The last axis of the robot's wrist is driven from a belt pulley behind the elbow. This shaft takes the drive forward through the forearm. It is the middle one of three nested shafts: a 20 mm shaft turns inside it, and it turns inside a tube of 35 mm bore.

Datum: the front face of the pulley's hub.
- The hub has a hexagonal socket, 27 mm across flats, open to the front and 34 mm deep. This joint need not come apart.
- The wrist's input tube begins 775 mm ahead. Its socket is also 27 mm across flats, 26 mm deep, with a funnel at its mouth.

Peak torque is 19 N m, reversing, at up to 2,975 rpm. The forearm is aluminium, and warming moves the front socket by up to 0.5 mm under load, so that joint must slide for years without wearing loose. Yearly need: 1,000.

With a 20 mm shaft inside and a 35 mm bore outside, a tube of 30 × 23 mm shares the room: 1.5 mm free all round inside and 2.5 mm outside. Torque is no issue: even under the hexagons' flats, where a 26.92 × 23 mm tube has 1,790 mm³, it gives 19,000/1,790 = 11 MPa. Whirling is not either: over 0.8 m it comes at about 7,100 rpm.

The shaft is sawn from 42CrMo4 precision tube, 822.5 mm long. A hexagon 24 mm long is milled on each end, straight from the 30 mm round. This rounds the hexagon's corners and leaves a wall of 2 mm under the flats, and no separate end piece has to be joined on.

- **Rear hexagon.** 26.92 mm across flats, which leaves a gap for retaining compound.
- **Front hexagon.** 26.98 mm, induction-hardened and ground, because it slides under reversing torque. It is packed with MoS2 paste when the wrist goes on, since dry steel would fret there however hard it is. It stops 2.5 mm short of the socket's floor, so the shaft never pushes on the wrist.

Both tips have a 1.2 mm lead-in.

CAD program (CadQuery, mm):

```python
"""A6 drive shaft."""

import math
import cadquery as cq

PLAY = 0.04  # comes off each flat of the rear hexagon, as room for retaining compound
d, bore, flats, end, rear, front = 30, 23, 27, 24, -130, 644.5
HEXAGON_LEAD, HEXAGON_PLAY = 1.2, 0.01


def up(z, x=0, y=0):
    return cq.Plane((x, y, z), (1, 0, 0), (0, 0, 1))


def down(z, x=0, y=0):
    return cq.Plane((x, y, z), (1, 0, 0), (0, 0, -1))


def hexagon_end(flats, tip, length, play=PLAY):
    """Flats down from the plane of a shaft's tip, each with a lead-in."""
    size = flats - 2 * play
    corners = 2 / math.sqrt(3)
    base = cq.Workplane(tip).workplane(offset=-length)
    hexagon = (
        base.polygon(6, size * corners)
        .workplane(offset=length - HEXAGON_LEAD)
        .polygon(6, size * corners)
        .workplane(offset=HEXAGON_LEAD)
        .polygon(6, (size - 2 * HEXAGON_LEAD) * corners)
        .loft(ruled=True)
    )
    return cq.Workplane(tip).workplane(offset=-length).circle(flats).extrude(length).cut(hexagon)


length = front - rear
result = (
    cq.Workplane(up(-end))
    .circle(d / 2)
    .circle(bore / 2)
    .extrude(length + 2 * end)
    .cut(hexagon_end(flats, down(-end), end))
    .cut(hexagon_end(flats, up(length + end), end, HEXAGON_PLAY))
)
```
